Design the top cover of an inspection quadcopter's body. It keeps showers off the electronics and must let satellite and radio signals through. 60 a year, with no money for moulds.

Heights are from the joint with the side wall; x points to the tail from the aircraft's centre.

- Half of the joint's outline, as a smooth curve: (-41, 0), (-46, 47), (-62, 82), (-33, 99), (10, 105), (69, 82), (97, 58), (125, 28), (128, 0).
- A 2 mm frame plate lies on the joint plane. Its 16 mm legs leave the body towards hinges at (±65, ±93), where they end in ears of 11 mm radius.
- The side wall has a rain lip that stands up inside the cover's rim, 1 mm thick and 2 high, 2.7 in from the outline. It is left out at the legs and ears.
- The plate has M3 threads at (-12, ±40) and (36, ±52) for screws from above, with heads 5.7 across.
- A receiver 48 mm square, centred at (28, 0), reaches 13 up.
- The carrying case allows 50 above the joint.
- Loads: handling only. Keep it light.

PA12 passes radio signals, and laser sintering makes this curved cover without a mould. It is then smoothed and painted.

The dome rises 22.7 mm, which clears the receiver and stays well inside the case. Its skin is 0.9 mm, because only handling loads it. The double curve stiffens that thin skin, except on the crown, which is flat over about 54 x 67 mm and gives most under a thumb.

Four screw wells reach down to the frame plate at height 2, so the screws clamp a 2 mm floor against metal and do not bend the dome. Each well is 6.6 mm inside, which passes the 5.7 mm heads, and 9 mm outside.

Where the plate's legs leave the body, the rim is cut away to 2.5 mm above the joint, half a millimetre over the plate. The cuts are 17 mm wide along the legs and 13 mm in radius round the hinges, 2 mm clear of the ears. The rim therefore does not press on the plate's legs or ears. A radius of 14.5 mm would leave openings about 4 mm wide beside the ears, and run past the ends of the rain lip.

Bare, even these cuts would let showers in: they leave 0.5 mm open over each leg, and openings about 2 mm wide and 2.5 mm high beside the ears. So a strip of soft closed-cell foam, 4 mm thick and 9 mm high, is bonded inside the skin at each cut, and fills the gap in the rain lip from end to end. It reaches 1 mm below the joint, with a notch 2 mm deep and as wide as the plate. The notch's top is thus 1 mm above the joint and the plate's top 2 mm, so the closed cover squeezes the foam by 1 mm on the plate, and by at least 0.6 mm on the side wall beside it, whose rim is 0.4 mm lower up to 2 mm from the legs. The four strips weigh about 1 g together.

The foam cannot reach under the legs, where the side wall stands 0.4 mm clear of the plate. The side wall's designer is asked to put soft foam tape, 1 mm thick, on its rim there.

CAD program (CadQuery, mm):

```python
"""Upper shell, in the aircraft's coordinates: the joint with the side wall is at z = 178."""

import math
from itertools import accumulate
import cadquery as cq

HINGE_R = 114
SWEEP = 35  # of each arm from the cross axis
HEADINGS = [90 + SWEEP, 270 - SWEEP, 270 + SWEEP, 90 - SWEEP]
M3_CLEAR = 3.4
PLATE_T = 2
FLOOR_Z, CEILING_Z = 112, 178  # the plates' inner faces
LEG_W = 16
RING_R = 49
DOME_SCREW_X, DOME_SCREW_R = -12, 63
PLAN = [(-46, 0), (-47, 25), (-52, 50), (-62, 72), (-69, 87), (-66, 96), (-55, 100), (-38, 105), (-18, 110), (8, 112), (40, 104), (70, 87), (100, 62), (120, 43), (130, 30), (133, 15), (133, 0)]
SHELL_ROWS = [(102, 0.8), (104, 0.87), (107, 0.915), (FLOOR_Z, 0.955), (121, 0.984), (135, 1), (152, 0.998), (168, 0.978), (CEILING_Z, 0.94),
              (187, 0.875), (193, 0.76), (197.7, 0.57), (200.7, 0.3)]
CROWN_X = 45
BELLY_Z, CROWN_Z = SHELL_ROWS[0][0], SHELL_ROWS[-1][0]
SKIN = 0.9
GAP = 0.5
POCKET_R = 13


def polar(radius, angle):
    return radius * math.cos(math.radians(angle)), radius * math.sin(math.radians(angle))


def rounds(d, z0, z1, places):
    """Bosses or holes between two heights."""
    return cq.Workplane("XY", origin=(0, 0, z0)).pushPoints(places).circle(d / 2).extrude(z1 - z0)


def along_arms(radius):
    """A place on each arm, turned to its heading."""
    return [cq.Location((0, 0, 0), (0, 0, 1), heading) * cq.Location((radius, 0, 0)) for heading in HEADINGS]


RING_Y = polar(RING_R, 90 - SWEEP)[1]
DOME_SCREWS = [(x, side * y) for x, y in ((DOME_SCREW_X, RING_Y), polar(DOME_SCREW_R, 90 - SWEEP)) for side in (1, -1)]


def sections(bottom, top, wall):
    """The body's outlines from one of its rows to another, drawn in by a wall."""
    plan = [cq.Vector(x - CROWN_X, y, 0) for x, y in PLAN + [(x, -y) for x, y in PLAN[-2:0:-1]]]
    run = [0, *accumulate((b - a).Length for a, b in zip(plan, plan[1:] + plan[:1]))]
    normals = [cq.Vector(0, 0, 1).cross((p - plan[k - 1]).normalized() + (plan[(k + 1) % len(plan)] - p).normalized()).normalized() for k, p in enumerate(plan)]
    faces = []
    for k, (z, share) in enumerate(SHELL_ROWS):
        if not bottom <= z <= top:
            continue
        (z0, s0), (z1, s1) = SHELL_ROWS[max(k - 1, 0)], SHELL_ROWS[min(k + 1, len(SHELL_ROWS) - 1)]
        leans = [math.atan2((s0 - s1) * p.dot(n), z1 - z0) for p, n in zip(plan, normals)]
        drop = {BELLY_Z: -1, FLOOR_Z: 0, CEILING_Z: 0, CROWN_Z: 1}.get(z, sum(map(math.sin, leans)) / len(leans))
        centre = cq.Vector(CROWN_X, 0, z - wall * drop)
        points = [p * share - n * (wall * (1 - drop * math.sin(lean)) / math.cos(lean)) + centre for p, n, lean in zip(plan, normals, leans)]
        rim = cq.Edge.makeSpline(points, periodic=True, parameters=run)
        start, middle, end = (rim.paramAt(d) for d in (0.0, 0.5, 1.0))
        halves = [rim.trim(start, middle), rim.trim(middle, end)]  # right and left half
        faces.append(cq.Face.makeFromWires(cq.Wire.assembleEdges(halves)))
    return faces


def body(bottom, top, wall=0.0):
    """The shield-shaped body between two of its rows, or the room that a wall leaves in it."""
    return cq.Workplane(obj=cq.Solid.makeLoft([face.outerWire() for face in sections(bottom, top, wall)]))


seat = CEILING_Z + PLATE_T
room = body(CEILING_Z, CROWN_Z, SKIN).cut(rounds(9, seat, seat + 30, DOME_SCREWS))  # screw wells

# the upper plate's ears come out here; foam strips inside the skin close the gaps
ear_x = DOME_SCREW_R + 5
pockets = rounds(2 * POCKET_R, CEILING_Z - 1, seat + GAP, along_arms(HINGE_R))
slots = (
    cq.Workplane("XY", origin=(0, 0, CEILING_Z - 1))
    .pushPoints(along_arms((ear_x + HINGE_R) / 2))
    .rect(HINGE_R - ear_x, LEG_W + 2 * GAP)
    .extrude(PLATE_T + GAP + 1)
)

shell = (
    body(CEILING_Z, CROWN_Z)
    .cut(room)
    .cut(pockets)
    .cut(slots)
    .cut(rounds(6.6, seat + 2, seat + 30, DOME_SCREWS))
    .cut(rounds(M3_CLEAR, CEILING_Z, seat + 3, DOME_SCREWS))
)

result = shell
```
